A glass encoder disc, 43 mm across with a 14 mm hole and 1 mm thick, has to run true on a 7.98 mm steel journal at up to 3000 rpm, its lower face 3 mm above a shim ring of 10.4 mm outside diameter that lies on the bearing's inner ring. The disc must be shifted until its track runs true, then fixed for good. Around the shim, a fixed lip of 13.6 mm bore rises 0.7 mm above the shim's top, and a detector board comes to about 13 mm from the axis below the disc. The yearly need is 10,000 of these carriers.

The disc's wobble depends on how square its seat is to the bore, so bore, seat and shoulder are turned in one chucking. Free-cutting 303 stainless suits that and won't rust beside the optics.

The foot is 10.4 mm across, like the shim, and stands inside the fixed lip with 1.6 mm all round. At 1.5 mm up, clear of the lip, it widens to a 20 mm flange, 1.5 mm thick, whose top is the glue seat for the glass. The flange stays 3 mm short of the detector board.

Above the seat a 13.7 mm boss stands in the disc's 14 mm hole. That leaves 0.15 mm each way to shift the disc before the glue cures. The 8 mm bore gives retaining compound a thin film on the journal. Total height is 5.5 mm.

CAD program (CadQuery, mm):

```python
"""Disc hub."""

import cadquery as cq

SMALL_BORE = 8
SMALL_W = 5
SMALL_BEARING_AT = 157
SHIM_T = 0.2
SMALL_SHOULDER_D = 10.4
HUB_EDGE = 0.3
HUB_END_AT = 173
HUB_FLANGE_D = 20
HUB_FLANGE_T = 1.5
DISC_ID = 14
DISC_AT = 170.5
DISC_PLAY = 0.3  # room to centre the disc by its track
GAP_SHIM_T = 0.3
GAP_SHIM_AT = SMALL_BEARING_AT + 2 * SMALL_W + SHIM_T
HUB_AT = GAP_SHIM_AT + GAP_SHIM_T


def section(*points):
    """A half section to revolve about Z, through (diameter, z) corners."""
    return cq.Workplane("XZ").polyline([(d / 2, z) for d, z in points]).close()


HUB_L, HUB_SEAT_Z = HUB_END_AT - HUB_AT, DISC_AT - HUB_AT
HUB_TOP = [
    (DISC_ID - DISC_PLAY - 0.8, HUB_L),
    (DISC_ID - DISC_PLAY, HUB_L - 0.4),
    (DISC_ID - DISC_PLAY, HUB_SEAT_Z),
    (HUB_FLANGE_D, HUB_SEAT_Z),
    (HUB_FLANGE_D, HUB_SEAT_Z - HUB_FLANGE_T),
]

hub = section(
    (SMALL_BORE, HUB_L),
    *HUB_TOP,
    (SMALL_SHOULDER_D, HUB_SEAT_Z - HUB_FLANGE_T),
    (SMALL_SHOULDER_D, 0),
    (SMALL_BORE + 2 * HUB_EDGE, 0),
    (SMALL_BORE, HUB_EDGE),
).revolve(360, (0, 0), (0, 1))

result = hub
```
